- Job: close a window in a robot's hollow arm while a cable harness passes through it. The arm has two such windows.
- Window, from its centre: 42 wide and 88 high, in a flat machined pad of 68 × 118 mm.
- The pad has four M5 threads at (±26, ±51).
- The harness goes through a slit rubber grommet, oval, 32 × 78 mm, on the same centre. The grommet is made for a 3 mm wall.
- Cable clamps outside the arm share the M5 screws, so the part must not bow under them when the cables pull.
- Dust and welding spatter must stay out; fitters handle the part and lay cables against it.
- 1000 a year.

Everything here is flat, so the plate is laser-cut from 3 mm DC01, the wall that the grommet needs, and isn't bent.

It covers the whole pad, 68 × 118 with 12 mm corners. That gives 13 mm of bearing beside the window and 15 above and below it, enough for a band of sealant. The oval, 32 × 78, leaves a 5 mm lip inside the window's edge all round, so the grommet's flange has room behind the plate.

Four 5.5 mm holes take the M5 screws. Between each hole and the oval there are 19 mm of steel, and the screws sit over the solid pad, so the clamps pull on the casting and not on the free lip.

Tumbling rounds the laser's edges before powder coating, since cables and hands touch them.

The part in CadQuery (millimetres):

```python
"""Cable plate."""

import cadquery as cq

CLEAR = {3: 3.4, 4: 4.5, 5: 5.5, 6: 6.6, 8: 9, 10: 11, 12: 13.5, 14: 15.5, 16: 18}

WINDOW_SCREWS = 52, 102
CABLE_PLATE_T, HARNESS_EYE = 3, (46 + 32, 32)

# A flat blank on z = 0 with its cut-outs.
result = (
    cq.Workplane("XY")
    .box(68, 118, CABLE_PLATE_T, centered=(True, True, False))
    .edges("|Z")
    .fillet(12)
    .faces(">Z")
    .workplane(origin=(0, 0, 0))
    .slot2D(*HARNESS_EYE, angle=90)
    .cutThruAll()
    .faces(">Z")
    .workplane(origin=(0, 0, 0))
    .rarray(*WINDOW_SCREWS, 2, 2)
    .hole(CLEAR[5])
)
```
